When an AGV's drive wheel hits a large bump, its carrier rises until a steel bushing flange, 42 mm square, meets this stop on a 20 mm vertical post. The stop sits under a flat plate and must end the stroke 8 mm below it. Springs already carry 690 N there, so it takes only the knocks beyond that. A 22 mm spring stands 33 mm away, centre to centre. The part must stay up on its post by itself, through dust and repeated blows. 4,000 a year.

The stop has to give a little and spring back, thousands of times, so I choose TPU, moulded as a plain ring 8 mm high.

- **Grip:** the bore is 19.4 mm on a 20 mm post. That stretch of 3 % holds the ring up without glue or a groove in the hardened post. A 0.5 mm chamfer at the plate's end of the bore is its only lead-in.
- **Outside:** 40 mm across, which leaves 2 mm to the spring beside it.
- **Nose:** the lower face is only 32 mm across and widens to almost full size over 2 mm. The flange meets the smaller area first, so the stop stiffens as it is squeezed.

The wide upper face is the parting plane. From there the side leans in by 0.15 mm and then by the nose's slope, so the ring leaves a simple mould without slides.

CAD program (build123d, mm):

```python
"""Buffer."""

from build123d import *

LEAD = 0.5
POST_D = 20
BUFFER_D, BUFFER_T, BUFFER_NOSE_D, BUFFER_NOSE, BUFFER_GRIP = 40, 8, 32, 2, 0.6


def half_section(points, blend=0):
    """The half section through (radius, z), to be revolved about z; blend rounds the corners off the axis and the base."""
    with BuildSketch(Plane.XZ) as section:
        with BuildLine():
            Polyline(*points, close=True)
        make_face()
        if blend:
            fillet([v for v in section.vertices() if min(v.X, abs(v.Y)) > 0.01], blend)
    return section.sketch


r, grip, lean = BUFFER_D / 2, (POST_D - BUFFER_GRIP) / 2, 0.15
with BuildPart() as buffer:
    revolve(half_section([(grip, 0), (BUFFER_NOSE_D / 2, 0), (r - lean, BUFFER_NOSE), (r, BUFFER_T), (grip + LEAD, BUFFER_T),
                          (grip, BUFFER_T - LEAD)]), Axis.Z)

result = buffer.part
```
